The robot's water hose is held in a split clamp that tilts with the head, so that the hose stays straight where it enters. The fixed half exists; you're doing the loose half.

Datum: the hose's axis, in the split plane. The fixed half is 66 wide and 12 thick along the hose, with a half-round seat 35 in diameter. It has M6 threads 16 deep, at ±24 mm, square to the split. A slit rubber insert, 26 inside and 35 outside, goes round the hose, which is 26.5 over its braid, and its two lips stand 12 apart and flank the clamp.

The load is the hanging hose's weight and its side pull as the head tilts 45° each way. It gets sprayed all day, and the crew must be able to free the hose from the front with a spanner. 25 a year.

This half has to match the fixed one, so it is the same 12 mm plate, which also suits the insert's lips. S355 is laser-cut to 66 x 25 with a half-round seat of 35 mm, whose centre lies 1 mm outside the split face, and painted.

Two 6.6 mm holes, 24 mm from the middle, are drilled through from the edge, because they run within the plate's thickness. They leave 2.7 mm of steel on each face and 3.2 mm to the seat at the split. The 25 mm depth leaves 8.5 mm over the crown of the seat. M6 x 40 screws then reach 15 mm into the fixed half's 16 mm threads, and their heads face the crew.

The split face stops 1 mm short of the hose's axis, so that the clamp grips the hose. Halves that meet on a full 35 mm bore, the insert's own size, squeeze the rubber only by the 0.5 mm that the hose is over the insert's bore, and the tolerances of hose and rubber can use that up. With the 1 mm off, the screws draw the halves together with 1.5 mm of squeeze.

A bent strap would be lighter, but its edges would sit less squarely between the lips, and at 25 a year it would need a bending tool of its own.

The model, in build123d:

```python
"""Hose saddle."""

from build123d import *

BOTH = (1, -1)
CLEAR = {3: 3.4, 4: 4.5, 5: 5.5, 6: 6.6, 8: 9, 10: 11, 12: 13.5, 16: 17.5, 20: 22}
STAND_T = 12
STAND_W = 66
WATER_SCREW = 24
SADDLE_H = 26  # from the hose's axis to the front edge
SQUEEZE = 1  # the split face stops this far short of the hose's axis, and the screws close the gap onto the rubber
CLAMP_D = 35
X, Y, Z = Vector(1, 0, 0), Vector(0, 1, 0), Vector(0, 0, 1)


def at(x, y, z, up=Z, along=None):
    """A place whose own z points along up, and its own x along along."""
    return Location(Plane((x, y, z), x_dir=along or (Y if abs(up.X) > 0.99 else X), z_dir=up))


def half_section(*points):
    """The outline (radius, z) of a turned piece, ready to revolve about z."""
    with BuildSketch(Plane.XZ) as section:
        Polygon(*points, align=None)
    return section.sketch


def drill(d, depth, *places, point=False):
    """Sinks a hole down the z of each place; point: it ends in the drill's cone."""
    with BuildPart(mode=Mode.PRIVATE) as hole:
        revolve(half_section((0, 0), (0, -depth - 0.3 * d * point), (d / 2, -depth), (d / 2, 0)), Axis.Z)
    with Locations(*places):
        add(hole.part, mode=Mode.SUBTRACT)


with BuildPart() as saddle:
    with BuildSketch():
        with Locations((0, -SQUEEZE)):
            Rectangle(STAND_W, SADDLE_H - SQUEEZE, align=(Align.CENTER, Align.MAX))
        Circle(CLAMP_D / 2, mode=Mode.SUBTRACT)
    extrude(amount=STAND_T)
    drill(CLEAR[6], SADDLE_H, *[at(s * WATER_SCREW, 0, STAND_T / 2, Y) for s in BOTH])

result = saddle.part
```
